An oil-filled valve box on a subsea robot is opened on the bench for service, and its joint needs a seal that a technician can replace.

- The lid has a groove round a rectangular spigot of 205.4 × 175.4 mm with 11.7 mm corners. The groove is 7.5 mm wide and 1.6 mm deep.
- The box has a flat face that closes the groove, metal to metal, round an opening of 206 × 176 mm.
- Twelve M6 screws pull the joint together, outside the groove.
- Hydraulic oil inside, normally up to 0.7 bar above the sea; a relief valve opens at 1.5 bar.
- Sea water outside.
- One per robot, four a year, plus spares.

NBR stands both hydraulic oil and sea water. The joint is flat and the number small, so the gasket is cut from 2 mm sheet as one closed frame, with no glued corners to leak.

The metal faces meet, so the groove's depth sets the squeeze, however hard the screws are tightened. With 2 mm of rubber in 1.6 mm the gasket is pressed by 20%, enough for 1.5 bar.

The strip is 5 mm wide in a 7.5 mm groove. Its section of 10 mm² fills 83% of the groove's 12, so the rubber has room to spread and doesn't hold the faces apart. The frame measures 208 × 178 mm inside, which drops over the spigot with 1.3 mm to spare on each side, and 218 × 188 outside. The corners follow the groove at 13 and 18 mm radius.

CAD program (build123d, mm):

```python
"""Box gasket."""

from build123d import *

BOX_HALF = 125
BOX_ZS = (521, 741)
BOX_WALL = 22
BOX_CORNER = 12
GASKET_W = 5
GASKET_T = 2
CUT = Mode.SUBTRACT
BOX_SIZE = (2 * BOX_HALF, BOX_ZS[1] - BOX_ZS[0])


def box_room(less=0, mode=Mode.ADD):
    RectangleRounded(BOX_SIZE[0] - 2 * (BOX_WALL + less), BOX_SIZE[1] - 2 * (BOX_WALL + less), BOX_CORNER - less, mode=mode)


with BuildPart() as gasket:
    with BuildSketch():
        box_room(-1 - GASKET_W)
        box_room(-1, CUT)
    extrude(amount=GASKET_T)

result = gasket.part
```
